This is the axle of a 14 mm support wheel. Pupils fit and remove it with their fingers.

Distances run along the axle from the near fork leg's outer face.
- Spacer, 5 mm long with a 3.94 bore, on the axle from −5 to 0.
- Near leg: hole 4.15.
- Wheel: runs on the axle in a 4.2 bore, 8.5 long, centred at 6.5.
- Far leg: a lip with a 3.3 hole ends at 11.9; beyond it the hole is 4.2 wide, open to the outer face at 13.
- Keep within 2 mm of the far leg's outer face, and within 4 mm of the axis, because the floor is 7 mm below it.
- Load: 0.8 N at the wheel.
- 15,000 a year.

The load is tiny, so the catch decides the design. Acetal takes repeated bending and makes a good journal for the wheel.

The shank is 4 mm thick. At the wheel's far end it narrows to 3.2 to go through the 3.3 lip, then swells again to 4 behind it, which gives a hold of 0.35 a side. A slit 1.4 wide and 8 long makes two prongs. To let the corners of its 2 mm wide barb pass the lip, each bends 0.42 over 6.3 mm. A prong is a segment of the round shank, 1.3 thick, and its outermost fibre lies 0.76 from the neutral axis: 3 × 0.76 × 0.42 / 6.3² = 2.4 % strain, which acetal recovers from. Ramps at 45° behind the barbs let a firm pull free it again.

The length under the head is 19, so the tip stands 1 mm out of the far leg. The head is 6.2 across and 2 thick, enough for fingertips and clear of the floor.

The mould parts along the axis, so shank, slit and barbs need no side core.

The part in CadQuery (millimetres):

```python
"""Snap axle."""

import cadquery as cq

EDGE_R = 0.4
LEAD_IN = 0.3
CASTER_W = 8
FORK_W = 13
AXLE_D = 4
PIN_L, PIN_HEAD_D, PIN_HEAD_H = 19, 6.2, 2
PIN_NECK, PIN_SLIT, PIN_BARB_W, FORK_LIP = 3.2, (1.4, 8), 2, (3.3, 5.4)
SPACER_L = 5
SIDES = (-1, 1)


def make_snap_axle():
    """The support wheel's axle: its slit tip springs open behind the lip in the far leg, and ramps on its barbs let it pull out again.

    The head's underside lies on z = 0 and the shank points to -Z; the near leg's outer face is at z = -5."""
    r, head, neck = AXLE_D / 2, PIN_HEAD_D / 2, PIN_NECK / 2
    middle = -SPACER_L - FORK_W / 2
    step, catch = middle - CASTER_W / 2, middle - FORK_LIP[1]
    crest = catch - (r - neck)
    axle = (
        cq.Workplane("XZ")
        .polyline([(0, PIN_HEAD_H), (head, PIN_HEAD_H), (head, 0), (r, 0), (r, step + 0.2), (neck, step - 0.2), (neck, catch), (r, crest), (r, crest - 0.15),
                   (neck - LEAD_IN, -PIN_L), (0, -PIN_L)])
        .close()
        .revolve(360, (0, 0), (0, 1))
        .faces(">Z").edges("%CIRCLE").fillet(EDGE_R)
    )
    tip = cq.Workplane("XY", origin=(0, 0, -PIN_L))
    slit = tip.rect(PIN_HEAD_D, PIN_SLIT[0]).extrude(PIN_SLIT[1])
    flat_w = AXLE_D - PIN_BARB_W / 2
    flats = (
        tip.pushPoints([(s * (PIN_BARB_W + flat_w) / 2 if flat_w == 0 else s * (PIN_BARB_W / 2 + flat_w / 2), 0) for s in SIDES])
        .rect(flat_w, 2 * AXLE_D)
        .extrude(catch + PIN_L)
    )
    return axle.cut(slit).cut(flats)


result = make_snap_axle()
```
